This cover closes the front of a circuit breaker's drive housing. Positions are (x, up) from the middle of the housing's base, x toward the operator's left; depths are from the sill's front face.

- Sill: M6 threads at (±275, 16).
- Side plates: 590 mm overall, front edges 16.5 behind.
- Roof: top at 455, with 6 mm pins at x = ±120, 14.5 behind. A conduit elbow stands on it from x = 150 outward, up to 10 behind.
- Opening shaft, 10 mm hexagon: (0, 360), 5.5 in front.
- Counter, digits 23 x 6: (-30, 100), 6.5 in front.
- Position flag, 16 mm mark: (53, 109), 3.5 in front.
- Push button, 22.5 mm hole: (-119, 194).
- Closing bar, 16 mm: x = 120, swinging from 137 to 217. A plug shuts its opening.
- From the base up, no gap for a 12 mm finger.
- Removable with hand tools. 1,200 a year, no large blanking dies.

Shaft, counter and flag all stand in front of the sill, so a flat cover would foul the last two and let the shaft stick out. I raise a field of 372 x 430 mm by 8 mm, which leaves 2.5 mm to the shaft and 1.5 to the counter. It also stiffens the 1.5 mm DC01 sheet.

The blank is laser-cut. One press stroke in a form tool raises the field and folds the flanges; the openings are pierced afterwards, so forming can't distort them. Powder coating follows.

The top flange lies on the roof and hooks over the two pins, so two screws at the bottom are enough. It is cut back round the elbow. The bar's slot is 26 x 145 mm. The key's hole is 28 mm, which leaves at most 9 mm beside the hexagon.

The finger rule needs care in two places. Through an open flag window, 33 x 25 mm, a fingertip could touch the flag. A clear polycarbonate pane of 43 x 35 x 1 mm, glued behind the window after coating, shuts it and clears the flag by 3.5 mm. The upper corners are cut open, and side flanges that ended at 434 would leave holes of about 16 x 18 mm there. Mine rise to 446, which leaves 6 mm under the roof plate, enough to lift the cover off its pins. The widest gap left is the 9 mm beside the hexagon.

The part in CadQuery (millimetres):

```python
"""Front cover. The housing's base is at z = 52 and the sill's front face at y = 310.5; y points to the operator."""

from math import atan2, degrees, radians, tan
import cadquery as cq

SIDES = (-1, 1)
SIDE_X = 295
PANEL_T = 1.5
SIDE_FRONT_Y = 294
FRONT_Y = 312
BASE_Z = 52
ROOF_Z = 507
COVER_X, FIELD_X, FIELD_Z, FIELD_RISE = 293, 186, (60, 490), 8
FIELD_RUN, COVER_R, COVER_TOP_Y, COVER_SIDE_Y, COVER_SIDE_Z = 14, 4.5, 288, SIDE_FRONT_Y + 1, 498
FIELD_Y, COVER_Z = FRONT_Y + FIELD_RISE, ROOF_Z + PANEL_T
COVER_SCREWS = [(s * 275, 68) for s in SIDES]
COVER_PINS = [(s * 120, 296) for s in SIDES]
BUTTON_AT = (-119, 246)
FLAG_AT = (53, 161)
COUNTER_AT = (-30, 152)
SLOT_AT = (120, 226)
SLOT_W = 26
SLOT_L = 145
FLAG_WINDOW = (33, 25)
COUNTER_WINDOW = (26, 8)
KEY_HOLE_D = 28
ELBOW_AT = (172, 280)
TRIP_Z = 412

CLEAR = {3: 3.4, 4: 4.5, 5: 5.5, 6: 6.6, 8: 9, 10: 11, 12: 13}  # ISO 273


def block(x0, x1, y0, y1, z0, z1):
    """A box between two corners."""
    return cq.Workplane("XY", origin=(x0, y0, z0)).box(x1 - x0, y1 - y0, z1 - z0, centered=False)


def cover_form(inset):
    """The pan with its raised field, as a solid: the outside of the sheet, or with an inset the inside."""
    slope, side, top, face = degrees(atan2(FIELD_RISE, FIELD_RUN)), COVER_X - inset, COVER_Z - inset, FRONT_Y - inset
    spread = FIELD_RUN - inset * tan(radians(slope / 2))
    foot = (
        cq.Sketch()
        .rect(FIELD_Z[1] - FIELD_Z[0] + 2 * spread, 2 * (FIELD_X + spread))
        .vertices()
        .fillet(spread + 4)
    )
    field = (
        cq.Workplane("ZX", origin=(0, face, sum(FIELD_Z) / 2))
        .placeSketch(foot)
        .extrude(FIELD_RISE, taper=90 - slope)
    )
    pan = (
        block(-side, side, COVER_TOP_Y - 20, face, BASE_Z - 20, top)
        .faces(">Y")
        .edges("not <Z")
        .fillet(COVER_R - inset)
        .union(field)
    )

    def is_crease(edge):
        centre = edge.Center()
        return (
            edge.BoundingBox().ylen < 1
            and abs(centre.x) < side - 10
            and BASE_Z - 10 < centre.z < FIELD_Z[1] + FIELD_RUN + 0.1
            and edge.Length() < side * 1.9
        )

    return pan.edges().filter(is_crease).fillet(3)


outside, inside, corner = cover_form(0), cover_form(PANEL_T), COVER_X - COVER_R - 0.5
back, elbow_x, elbow_y = COVER_TOP_Y - 20, ELBOW_AT[0] - 24, ELBOW_AT[1] + 24

trim = (
    cq.Workplane("YZ")
    .polyline([
        (COVER_SIDE_Y, BASE_Z), (FIELD_Y + 1, BASE_Z), (FIELD_Y + 1, COVER_Z + 1),
        (COVER_TOP_Y, COVER_Z + 1), (COVER_TOP_Y, COVER_SIDE_Z + 1), (COVER_SIDE_Y, COVER_SIDE_Z + 1),
    ])
    .close()
    .extrude(SIDE_X, both=True)
)
cover = outside.cut(inside).intersect(trim)

# open corners
cover = cover.cut(block(-SIDE_X, -corner, back, FIELD_Y, COVER_SIDE_Z, COVER_Z + 1))
cover = cover.cut(block(corner, SIDE_X, back, FIELD_Y, COVER_SIDE_Z, COVER_Z + 1))

front_openings = (
    cq.Workplane("XZ", origin=(0, FIELD_Y, 0))
    .moveTo(0, TRIP_Z).circle(KEY_HOLE_D / 2)
    .moveTo(*BUTTON_AT).circle(22.5 / 2)  # 22 mm hole
    .moveTo(*SLOT_AT).slot2D(SLOT_L, SLOT_W, 90)
    .extrude(FIELD_RISE)
)
windows = (
    cq.Workplane("XZ", origin=(0, FIELD_Y, 0))
    .moveTo(*FLAG_AT).rect(*FLAG_WINDOW)  # a clear pane is glued behind it
    .moveTo(*COUNTER_AT).rect(*COUNTER_WINDOW)
    .extrude(FIELD_RISE)
    .edges("|Y")
    .fillet(1)
)
screw_holes = (
    cq.Workplane("XZ", origin=(0, FRONT_Y, 0))
    .pushPoints(COVER_SCREWS)
    .circle(CLEAR[6] / 2)
    .extrude(PANEL_T)
)
pin_holes = (
    cq.Workplane("XY", origin=(0, 0, ROOF_Z))
    .pushPoints(COVER_PINS)
    .circle(CLEAR[6] / 2)
    .extrude(PANEL_T)
)
cover = cover.cut(front_openings).cut(windows).cut(screw_holes).cut(pin_holes)
cover = cover.cut(block(elbow_x, SIDE_X, back, elbow_y, ROOF_Z, COVER_Z))  # room for the conduit

result = cover
```
